Under a moored buoy, four iron discs with 60 mm bores are stacked 260 mm high on a 20 mm steel plate. Together they weigh 210 kg and are shaken by waves for years. We need the part that centres them and anchors their clamping bolt: an M24 x 280, tightened to 110 kN, whose head bears on a 15 mm washer and a 3.2 mm lock washer on top of the stack. The plate's underside must stay flat, since a mooring eye is welded across it. One per buoy, 20 a year, always under water.

A bolt stays tight if it can stretch. With the thread at the top of this part, only some 26 mm of bolt would be free. So the M24 thread lies in the lowest 54 mm, and a 25 mm bore runs down to it. That leaves 244 mm free, which stretches about 0.4 mm at 110 kN, and about 36 mm of engaged thread.

The part is 55 mm S235 bar, which leaves 2.5 mm all round in the discs. Sawn to 272 mm and standing in the plate, it ends 8 mm below the top of the stack, so the washer presses on iron and not on the bar.

The bolt pulls the foot upward out of the plate. A 10 mm bevel there is welded full from below and ground flush for the mooring eye; 110,000 / (π × 45 × 10) gives 78 MPa. Only the bevel needs the lathe before drilling and tapping.

The model, in FreeCAD:

```python
"""Ballast spigot. Stands in the steel plate under the discs, with its foot at z = 0 on the plate's underside; its bevel is welded full from below, and ground flush for the mooring eye. The thread lies at its foot, so that the bolt stretches and stays tight."""

import FreeCAD as App
import Part
from FreeCAD import Vector

spigot_d = 55
spigot_length = 272
spigot_bore = 25
spigot_thread = 54
spigot_bevel = 10


def holes(shape, d, places, depth=60):
    """Holes that reach that depth to both sides of their places."""
    for x, y, z in places:
        shape = shape.cut(Part.makeCylinder(d / 2, 2 * depth, Vector(x, y, z - depth)))
    return shape


spigot = Part.makeCylinder(spigot_d / 2, spigot_length)
foot = [e for e in spigot.Edges if e.CenterOfMass.z < 1]
spigot = spigot.makeChamfer(spigot_bevel, foot)
spigot = holes(spigot, 24, [(0, 0, 0)], spigot_thread)  # M24
spigot = holes(spigot, spigot_bore, [(0, 0, spigot_length)], spigot_length - spigot_thread)

result = spigot
Part.show(result)
```
